- Job: carries a litter skimmer on the edge of a floating timber dock.
- Datum: the dock's top outer edge, on the unit's centre line.
- Dock: edge beam 100 mm thick, 300 mm deep. One M12 coach screw enters the deck about 50 mm in from the face; two more enter the face 135 mm below the deck, 55 mm to each side.
- Spacers 10 mm thick lie between this part and the dock face, round the side screws only.
- Clamp: 160 mm wide, hung on four M12 bolts, 55 mm to each side, 55 and 225 mm below the deck. Their heads lie in the 10 mm gap.
- Safety chain: ends in a 4 mm quick link whose gate passes 5 mm; it must hook on beside the clamp.
- Load: 700 N down or 650 N up, 423 mm out from the dock face.
- Salt water, bare feet and ropes. 400 a year.

The load hangs well out from the dock, so the part has to grip both the deck and the face: an angle. Down load puts 700 × 408 / 170 = 1.7 kN on the upper and lower pairs of clamp bolts, which sets a deep leg rather than a wide one.

I cut it from 5 mm 316 plate by laser and fold it once, at an inner radius of 7 mm. At 400 a year that needs no tool of its own, and there is no weld at the corner. The leg is 270 mm deep and the deck plate 157 mm long, both 160 mm wide like the clamp. All seven M12 holes are 13.5 mm, cut in the flat. Two 4 mm holes lie further back in the deck plate.

A tab stands 25 mm out of one side of the deck plate, clear of the clamp, with a 6 mm hole for the chain. At 5 mm thick it just passes the link's gate. A plain tab, straight out to the side, would lie flat on the deck with its hole 13 mm in from the dock face, and the timber would shut the hole from below. So the tab runs forward over the dock's edge as a flat arm 20 mm wide, parted from the leg by a 5 mm slot, with its hole 15 mm out from the dock face and 10 mm from the arm's end. The slot starts 6 mm behind the bend, and the press brake's punch and die must end at it, so that the arm stays flat while the leg is folded. Free corners are rounded to 6 mm, and tumbling takes off the burr that would cut feet and ropes.

The model, in OpenSCAD:

```openscad
// Deck bracket. Its origin is where the deck plate's top meets the leg's outer face, 15 mm out from the dock's top edge and 5 mm above it; x points away from the dock.

$fn = 96;
eps = 0.01;

CLEAR_12 = 13.5;  // clearance hole
PLATE_T = 5;  // plate, and its inner bend radius
PLATE_R = 7;
DECK_Z = 1235;
BRACKET_W = 160;
DECK_L = 157;
LEG_H = 270;
BRACKET_CORNER = 6;
DECK_BOLT_X = -67;
TACK_X = -112;
TACK_PITCH = 56;
TACK_D = 4;
TAB_X = -28;
TAB_W = 20;
TAB_L = 25;
TETHER_HOLE = 6;
TAB_HOLE_X = 0;
TAB_HOLE_Y = BRACKET_W / 2 + TAB_L - TAB_W / 2;  // 15 out from the dock's face, so the link passes through
TAB_SLOT = TAB_L - TAB_W;  // the slot parts the tab's arm from the leg
TAB_END = TAB_HOLE_X + TAB_W / 2;
CLAMP_Z = 1090;
JAW_H = 230;
FACE_BOLT_Z = 5;  // above the clamp's middle; two coach screws through the leg into the dock's edge beam take the up load
FOOT_H = 60;
JAW_BOLT_Y = 55;
JAW_BOLT_Z = (JAW_H - FOOT_H) / 2;

// points of a quarter turn about c
function arc(c, r, from, to) =
    let (n = $fn / 4)
    [for (i = [0 : n]) let (a = from + (to - from) * i / n) c + r * [cos(a), sin(a)]];

// side view of the bent plate
module profile() {
    bend = [-PLATE_R - PLATE_T, -PLATE_R - PLATE_T];
    polygon(concat(
        [[0, -LEG_H]],
        arc(bend, PLATE_R + PLATE_T, 0, 90),
        [[-DECK_L, 0], [-DECK_L, -PLATE_T]],
        arc(bend, PLATE_R, 90, 0),
        [[-PLATE_T, -LEG_H]]
    ));
}

// face of one leaf, running along -x to its two rounded corners
module leaf(length) {
    hull() {
        for (s = [-1, 1])
            translate([-length + BRACKET_CORNER, s * (BRACKET_W / 2 - BRACKET_CORNER)])
                circle(BRACKET_CORNER);
        translate([-1, -BRACKET_W / 2])
            square([1 + eps, BRACKET_W]);
    }
}

module bent_plate() {
    intersection() {
        rotate([90, 0, 0])
            linear_extrude(BRACKET_W, center = true)
                profile();
        translate([0, 0, -LEG_H - eps])
            linear_extrude(LEG_H + 2 * eps)
                leaf(DECK_L);
        rotate([0, -90, 0])
            translate([0, 0, -eps])
                linear_extrude(DECK_L + 2 * eps)
                    leaf(LEG_H);
    }
}

// tab for the tether, which runs forward over the dock's edge
module tab() {
    back = TAB_X - TAB_W / 2;
    front = TAB_X + TAB_W / 2;
    side = BRACKET_W / 2;
    r = TAB_SLOT / 2;
    c = BRACKET_CORNER;
    translate([0, 0, -PLATE_T])
        linear_extrude(PLATE_T)
            polygon(concat(
                [[back, 0], [front, 0]],
                arc([front + r, side + TAB_SLOT - r], r, 180, 90),
                arc([TAB_END - c, side + TAB_SLOT + c], c, -90, 0),
                arc([TAB_END - c, side + TAB_L - c], c, 0, 90),
                arc([back + c, side + TAB_L - c], c, 90, 180)
            ));
}

// hole down through the plate from z = 0
module hole(d) {
    translate([0, 0, -PLATE_T - eps])
        cylinder(h = PLATE_T + 2 * eps, d = d);
}

difference() {
    union() {
        bent_plate();
        tab();
    }
    translate([TAB_HOLE_X, TAB_HOLE_Y, 0])
        hole(TETHER_HOLE);
    translate([DECK_BOLT_X, 0, 0])
        hole(CLEAR_12);
    for (y = [-TACK_PITCH / 2, TACK_PITCH / 2])
        translate([TACK_X, y, 0])
            hole(TACK_D);
    for (y = [-JAW_BOLT_Y, JAW_BOLT_Y], z = [JAW_BOLT_Z, FACE_BOLT_Z, -JAW_BOLT_Z])
        translate([0, y, CLAMP_Z - DECK_Z + z])
            rotate([0, 90, 0])
                hole(CLEAR_12);
}
```
